Beside each of two pump pulleys, a mower's engine bed has a hatch for changing the belt. The hatch needs a cover that keeps grass out and comes off quickly.

From the hatch's centre, x to the rear, y outward:
- Opening 72 (x) by 100 (y) mm, in 5 mm plate
- Two M6 threads in the plate, at (-47, -7) and (-47, 43)
- The plate is flat to x = 51 and y = 62. A pump flange begins at y = -70.
- On the right side only, an M10 bolt head stands at (-72, -42) and must stay within reach of a spanner.
- The left hatch is the right one's mirror image.
- Engine vibration, dust and oil; no load to carry
- 300 a year

Since the two hatches are mirror images, a flat lid without bends or countersinks fits either one when turned over. That makes one piece of all 300. It is laser-cut from 3 mm S235 and powder-coated.

The lid overlaps the opening by 6 mm at the rear and on both sides. In front it runs on 21 mm to take the two screws, which pass through 6.6 mm holes with 6.7 mm of plate ahead of them. Only two screws have to come out to open a hatch. The rest of the lid simply lies on the rim, and 3 mm plate is stiff enough to lie flat over that distance.

The inner front corner is cut off at a slant. The lid's edge then stays 20 mm from the centre of the M10 bolt, which leaves good room for a spanner. The other corners are rounded, for bare hands.

The model, in CadQuery:

```python
"""Hatch lid, as it lies on the right side. x and y are the mower's own: the hatch's centre is at (744, 262). z = 0 is half way through the lid."""

import cadquery as cq

CLEAR = {5: 5.5, 6: 6.6, 8: 9, 10: 11, 12: 13.5, 16: 17.5}  # clearance holes
HOOD_T = 3
HATCH, HATCH_SCREWS = ((708, 780), (212, 312)), [(697, y) for y in (255, 305)]  # beside each pump pulley

(_, rear), (inner, outer), front = *HATCH, HATCH_SCREWS[0][0] - 10
corners = [(front, inner + 24), (front + 15, inner - 6), (rear + 6, inner - 6), (rear + 6, outer + 6), (front, outer + 6)]

result = (
    cq.Workplane("XY")
    .polyline(corners)
    .close()
    .extrude(HOOD_T / 2, both=True)
    .edges("|Z")
    .edges(">X or >Y")
    .fillet(8)
    .edges("|Z")
    .edges(cq.selectors.BoxSelector((front - 1, inner - 7, -HOOD_T), (front + 16, inner + 25, HOOD_T)))
    .fillet(4)
    .faces(">Z")
    .workplane(origin=(0, 0, 0))
    .pushPoints(HATCH_SCREWS)
    .hole(CLEAR[6])
)
```
